A flat gearcase behind each wheel of a mower needs its outer half, 80 a year, to keep grease in and wet grass out and to support the outer ends of four shafts. From the joint face and the wheel axis, a 30 × 7 mm ball bearing on the 17 mm axle stands out 10.5 mm with a 25 × 4 mm seal beyond it, 10 mm pins at 37.5 and 68.5 mm stand out 2.8 mm, and a 21 × 5 mm bearing at 91.7 mm stands out 5.25 mm; the two bearings bring up to about 1,900 and 675 N. The case is rounded to 26 mm radius about the axle, 6.5 mm about two screw lugs 17 mm along and 26 mm to each side, and 20 mm about the last shaft, and the wheel turns close by, its disc 9 mm from the joint face, with a recess 36 mm across and 15.5 mm deep from that face round the axle.

Four shafts must stay in line, so every seat is milled in one set-up from a 6061 block. At 80 a year that needs no mould.

The plate is 7 mm thick and leaves 2 mm to the wheel's disc. Only the axle needs more depth, so a 35 mm boss rises to 15 mm inside the wheel's recess. The 0.5 mm gap round it helps keep winding grass from the seal.

Both bearing seats are 0.15 mm deeper than the bearings stand out, so that tightening the cover does not load them. The pins enter 3 mm deep holes, which turns them from cantilevers into beams held at both ends.

Six M3 screws are countersunk, as cap heads would foul the wheel. Two dowels set the cover's position. With only the 3 mm one at the far end, nothing would do so near the axle. The axle's bearing starts 3.5 mm beyond the joint face, so the case does not hold it, and its 1,900 N could swing the cover round that dowel against little but the screws' friction, until the pins' play was used up. So a second dowel stands 30 mm along from the axle and 23 mm to one side, where both the cover and the case are solid. It is 81 mm from the far dowel and the bearing is 107.5 mm from it, so without friction it takes about 1,900 × 107.5 / 81 = 2,500 N. That is 200 N/mm² of shear in a 4 mm dowel and would be 360 in a 3 mm one, so it is 4 mm thick, and hardened. It is 14 mm long, half in each piece. The case's designer is asked for its press-fit hole, 4 mm across and 7 mm deep from the joint face.

The model, in build123d:

```python
"""Gear cover."""

import math
from build123d import *

MODULE = 1
AXLE_TEETH = 44
IDLER_TEETH = 31
PINION_TEETH = 15
PINION_SHIFT = 0.2
IDLER_XS = [MODULE * (AXLE_TEETH + k * IDLER_TEETH) / 2 for k in (1, 3)]
MOTOR_X = IDLER_XS[-1] + MODULE * ((IDLER_TEETH + PINION_TEETH) / 2 + PINION_SHIFT)
GEAR_LOW = 3.5
GEAR_HIGH = 11.5
CASE_H = 12
CASE_R = 26
CASE_TAIL_R = 20
COVER_T, COVER_BOSS, COVER_BOSS_D, COVER_SINK = 7, 15, 35, 3
CASE_LUGS, LUG_BOSS = [(17, -26), (17, 26)], 6.5
CASE_ROUNDS = [(0, 0, CASE_R), (*CASE_LUGS[0], LUG_BOSS), (MOTOR_X, 0, CASE_TAIL_R), (*CASE_LUGS[1], LUG_BOSS)]
COVER_SCREWS = [(x, side * y) for x, y in ((8.5, 25.5), (51, 20), (86, 15.5)) for side in (-1, 1)]
CASE_DOWEL = (107.5, 0)
AXLE_DOWEL = (30, 23)  # keeps the axle's bearing from swinging the cover round the other dowel
BEARING_OD = 30
BEARING_W = 7
SEAL_OD = 25
OUTER_BEARING = 15.5
COVER_SEAT = OUTER_BEARING - CASE_H + BEARING_W + 0.15  # so that the cover's screws don't load the bearings
BEARING_SEAT = BEARING_OD + 0.01
PINION_OD = 21
PINION_W = 5
PINION_RELIEF = 18.5
PINION_STEP = 0.75
PINION_BEARINGS = [GEAR_LOW - PINION_STEP - PINION_W, GEAR_HIGH + PINION_STEP]
PINION_SEAT = PINION_OD + 0.01
PINION_SINK = PINION_BEARINGS[1] - CASE_H + PINION_W + 0.15
JOURNAL = 10
LOW = (Align.CENTER, Align.CENTER, Align.MIN)


def polar(r, angle):
    return Vector(r * math.cos(math.radians(angle)), r * math.sin(math.radians(angle)))


def rounded(corners):
    """A face through corners (x, y) or (x, y, radius)."""
    points, ends, edges = [Vector(c[0], c[1]) for c in corners], [], []
    for k, (p, corner) in enumerate(zip(points, corners)):
        r = corner[2] if len(corner) > 2 else 0
        a, b = (points[k - 1] - p).normalized(), (points[(k + 1) % len(points)] - p).normalized()
        half = math.radians(a.get_angle(b)) / 2
        ends.append((p + a * (r / math.tan(half)), p + (a + b).normalized() * (r / math.sin(half) - r), p + b * (r / math.tan(half))) if r else (p, None, p))
    for (start, middle, end), after in zip(ends, ends[1:] + ends[:1]):
        if middle is not None:
            edges.append(Edge.make_three_point_arc(start, middle, end))
        edges.append(Edge.make_line(end, after[0]))
    face = Face(Wire(edges))
    return face if face.normal_at().Z > 0 else -face


def banded(circles):
    """The face that a band encloses round circles (x, y, r), listed anticlockwise."""
    angles, edges = [], []
    for (x0, y0, r0), (x1, y1, r1) in zip(circles, circles[1:] + circles[:1]):
        angles.append(math.degrees(math.atan2(y1 - y0, x1 - x0) - math.acos((r0 - r1) / math.hypot(x1 - x0, y1 - y0))))
    for k, (x, y, r) in enumerate(circles):
        centre, after, start = Vector(x, y), circles[(k + 1) % len(circles)], angles[k - 1]
        sweep = (angles[k] - start) % 360
        edges.append(Edge.make_three_point_arc(*(centre + polar(r, start + sweep * f) for f in (0, 0.5, 1))))
        edges.append(Edge.make_line(centre + polar(r, angles[k]), Vector(*after[:2]) + polar(after[2], angles[k])))
    return Face(Wire(edges))


def turned(profile):
    """The half section of a turned piece, from points (diameter, z)."""
    return Plane.XZ * rounded([(d / 2, z) for d, z in profile])


def solid_of(profile):
    """A plain round part, from points (diameter, z)."""
    with BuildPart() as part:
        revolve(turned(profile), Axis.Z)
    return part.part


with BuildPart() as part:
    extrude(banded(CASE_ROUNDS), amount=COVER_T)
    revolve(turned([(0, COVER_T), (COVER_BOSS_D, COVER_T), (COVER_BOSS_D, COVER_BOSS - 1), (COVER_BOSS_D - 2, COVER_BOSS), (0, COVER_BOSS)]), Axis.Z)
    revolve(turned([(0, 0), (BEARING_OD + 0.6, 0), (BEARING_SEAT, 0.3), (BEARING_SEAT, COVER_SEAT), (SEAL_OD, COVER_SEAT),
                    (SEAL_OD, COVER_BOSS - 0.3), (SEAL_OD + 0.6, COVER_BOSS), (0, COVER_BOSS)]), Axis.Z, mode=Mode.SUBTRACT)
    with Locations(*[(x, 0) for x in IDLER_XS]):
        Cylinder(JOURNAL / 2, COVER_SINK, align=LOW, mode=Mode.SUBTRACT)
    with Locations((MOTOR_X, 0)):
        add(solid_of([(0, 0), (PINION_OD + 0.6, 0), (PINION_SEAT, 0.3), (PINION_SEAT, PINION_SINK), (PINION_RELIEF, PINION_SINK), (PINION_RELIEF, PINION_SINK + 0.3), (0, PINION_SINK + 0.3)]),
            mode=Mode.SUBTRACT)
    with Locations(*[(x, y, COVER_T) for x, y in COVER_SCREWS]):
        CounterSinkHole(1.7, 3.4, COVER_T, 90)
    with Locations(CASE_DOWEL):
        Hole(3.03 / 2)  # slides on the dowel
    with Locations(AXLE_DOWEL):
        Hole(4.03 / 2)  # slides on the thicker dowel

result = part.part
```
